The last gear of a conveyor drive turns the hollow output shaft. Positions are along that shaft from its middle.

- Mating pinion: 14 teeth, normal module 1.5, 20° pressure angle, 12° left-hand helix, profile shift +0.4, teeth from −21 to 7.5 mm. Centres 59.8 mm, ratio 4.57.
- Shaft seat: 46.04 mm, with a key 8 × 7 × 25 mm sunk 4 mm. The wheel is held between a 52 mm collar at −21 mm and a 51 mm spacer at 7 mm.
- A bevel wheel of 31.3 mm radius turns on the pinion's shaft. It begins at 7.2 mm.
- The wheel must enter the housing through an opening 46 by 121 mm.
- Peak torque 200 Nm at 39 rpm, in splashed oil.
- Yearly need: 5,000.

A ratio of 4.57 on 14 teeth means 64 teeth. With a shift of −0.4 to match the pinion, the wheel is 100 mm across and passes the opening edgewise.

The mesh carries 200 / 0.0491 = 4,070 N. On a 24 mm face that is about 280 MPa at the root with a form factor of 2.5, so I use case-hardened 16MnCr5. The teeth run from −19 to 5 mm. The pinion overlaps them at both ends, and the bevel wheel stays 2.2 mm away.

The blank is drop-forged, which forms the 5 mm recesses on both sides and saves turning them from solid. They leave a 14 mm web and a rim 3.6 mm thick under the teeth. The hub fills the 28 mm between collar and spacer. It is 60 mm across at its ends, with 3.4 mm left at the keyway's corners. The teeth are hobbed before hardening, and the bore is ground afterwards for the press fit.

The part in build123d (millimetres):

```python
"""Output wheel. Its z runs along the hollow shaft, from the shaft's middle."""

import math
from build123d import *

PRESSURE_ANGLE = 20
POINT_DEPTH, POINT_SLOPE = 1.7, 20  # of vee notches that point the teeth of gears which slide into mesh endwise; this wheel has none
FINAL_MODULE, FINAL_TEETH, FINAL_HELIX, FINAL_BACKLASH, FINAL_SHIFT = 1.5, (14, 64), 12, 0.06, 0.4
LEAD_IN = 0.5
OUTPUT_KEY = (8, 7, 25, 4, 3.3)
OUTPUT_SEAT = 46
OUTPUT_HUB_D, OUTPUT_HUB_Y, OUTPUT_TEETH_Y, OUTPUT_RIM_D, OUTPUT_WEB = 62, (-21, 7), (-19, 5), 86, 14
UP = (Align.CENTER, Align.CENTER, Align.MIN)
SIDES = (-1, 1)


def tan(degrees):
    return math.tan(math.radians(degrees))


def polar(radius, degrees):
    return radius * math.cos(math.radians(degrees)), radius * math.sin(math.radians(degrees))


def outline(points, plane=Plane.XY):
    """A polygon; a third number rounds that corner."""
    with BuildSketch() as sketch:
        Polygon(*[p[:2] for p in points], align=None)
        for x, y, radius in (p for p in points if len(p) == 3):
            fillet(sketch.vertices().sort_by_distance((x, y, 0))[0], radius)
    return plane * sketch.sketch


def turned(points):
    """The body of revolution about z of a half section given as radius and height."""
    with BuildPart() as body:
        revolve(outline(points, Plane.XZ), Axis.Z)
    return body.part


class Helical:
    """An involute helical gear whose teeth run over `span` along its own z; at the span's start a tooth stands on +x.

    The flanks are hobbed and hardened but not ground, for want of a gear grinder"""

    def __init__(self, module, teeth, helix, shift, backlash, span):
        self.module, self.teeth, self.helix, self.shift, self.backlash, self.span = module, teeth, helix, shift, backlash, span
        self.pitch_r = module * teeth / 2 / math.cos(math.radians(helix))
        self.tip_r, self.root_r = self.pitch_r + module * (1 + shift), self.pitch_r - module * (1.25 - shift)

    def twist(self, z):
        return math.degrees((z - self.span[0]) * tan(self.helix) / self.pitch_r)

    def half_tooth(self, radius):
        pressure = math.atan(tan(PRESSURE_ANGLE) / math.cos(math.radians(self.helix)))
        here = math.acos(min(1, self.pitch_r * math.cos(pressure) / radius))
        at_pitch = (math.pi / 2 + 2 * self.shift * tan(PRESSURE_ANGLE) - self.backlash / self.module) / self.teeth
        return math.degrees(at_pitch + math.tan(pressure) - pressure - math.tan(here) + here)

    def solid(self):
        radii = [self.root_r + (self.tip_r - self.root_r) * k / 6 for k in range(7)]
        step, edges = 360 / self.teeth, []
        for k in range(self.teeth):
            rising, falling = ([polar(r, k * step + side * self.half_tooth(r)) for r in radii] for side in SIDES)
            edges += [Edge.make_spline(rising), Edge.make_three_point_arc(rising[-1], polar(self.tip_r, k * step), falling[-1]), Edge.make_spline(falling[::-1]),
                      Edge.make_line(falling[0], polar(self.root_r, (k + 1) * step - self.half_tooth(self.root_r)))]
        start, end = self.span
        return Pos(0, 0, start) * Solid.extrude_linear_with_rotation(Face(Wire(edges)), (0, 0, 0), (0, 0, end - start), self.twist(end))

    def notch_path(self):
        """Radius and depth under the end face at which a 90 degree cutter's point starts and ends its way through a gap."""
        inner, run = self.pitch_r - self.module, 2 * self.module + 2 * POINT_DEPTH
        return (inner + run, POINT_DEPTH + run * tan(POINT_SLOPE)), (inner, POINT_DEPTH)

    def gap_angles(self, z):
        return [self.twist(z) + 360 * (k + 0.5) / self.teeth for k in range(self.teeth)]

    def notches(self, face):
        """A vee through each gap at this end face; between them each tooth ends in a ridge that falls back to its tip."""
        (outer, deep), (inner, shallow) = self.notch_path()
        point, high = Vector(inner, 0, -shallow), deep + 0.1
        with BuildPart() as notch:
            with Locations(point):
                Cone(0, high, high, align=UP)
            split(bisect_by=Plane(point, z_dir=(-1, 0, -tan(POINT_SLOPE))))
            way = Vector(outer, 0, -deep) - point
            extrude(notch.faces().filter_by(GeomType.PLANE).sort_by(Axis.Z)[0], way.length, way.normalized())
        return [Rot(0, 0, angle) * Pos(0, 0, face) * Rot(180 * (face == self.span[0]), 0, 0) * notch.part for angle in self.gap_angles(face)]


OUTPUT_WHEEL = Helical(FINAL_MODULE, FINAL_TEETH[1], FINAL_HELIX, -FINAL_SHIFT, FINAL_BACKLASH, OUTPUT_TEETH_Y)


def keyed_bore(d, wide, reach, span):
    """A chamfered bore with its broached keyway on +x."""
    start, end = span
    with BuildPart() as bore:
        add(turned([(0, start), (d / 2 + LEAD_IN, start), (d / 2, start + LEAD_IN), (d / 2, end - LEAD_IN), (d / 2 + LEAD_IN, end), (0, end)]))
        with Locations((reach / 2, 0, start)):
            Box(reach, wide, end - start, align=UP)
    return bore.part


def dish(hub_d, rim_d, face, floor):
    """The forged recess between a wheel's hub and rim."""
    lean = abs(face - floor) * tan(10)
    return [(hub_d / 2, face), (hub_d / 2 + lean, floor, 3), (rim_d / 2 - lean, floor, 3), (rim_d / 2, face)]


def wheel_dishes(gear, hub_d, rim_d, web):
    middle = sum(gear.span) / 2
    return [dish(hub_d, rim_d, face, middle + side * web / 2) for face, side in zip(gear.span, SIDES)]


with BuildPart() as wheel:
    add(OUTPUT_WHEEL.solid())
    with Locations((0, 0, OUTPUT_HUB_Y[0])):
        Cylinder(OUTPUT_HUB_D / 2 - 1, OUTPUT_HUB_Y[1] - OUTPUT_HUB_Y[0], align=UP)
    for recess in wheel_dishes(OUTPUT_WHEEL, OUTPUT_HUB_D, OUTPUT_RIM_D, OUTPUT_WEB):
        add(turned(recess), mode=Mode.SUBTRACT)
    add(keyed_bore(OUTPUT_SEAT, OUTPUT_KEY[0], OUTPUT_SEAT / 2 + OUTPUT_KEY[4], OUTPUT_HUB_Y), mode=Mode.SUBTRACT)

result = wheel.part
```
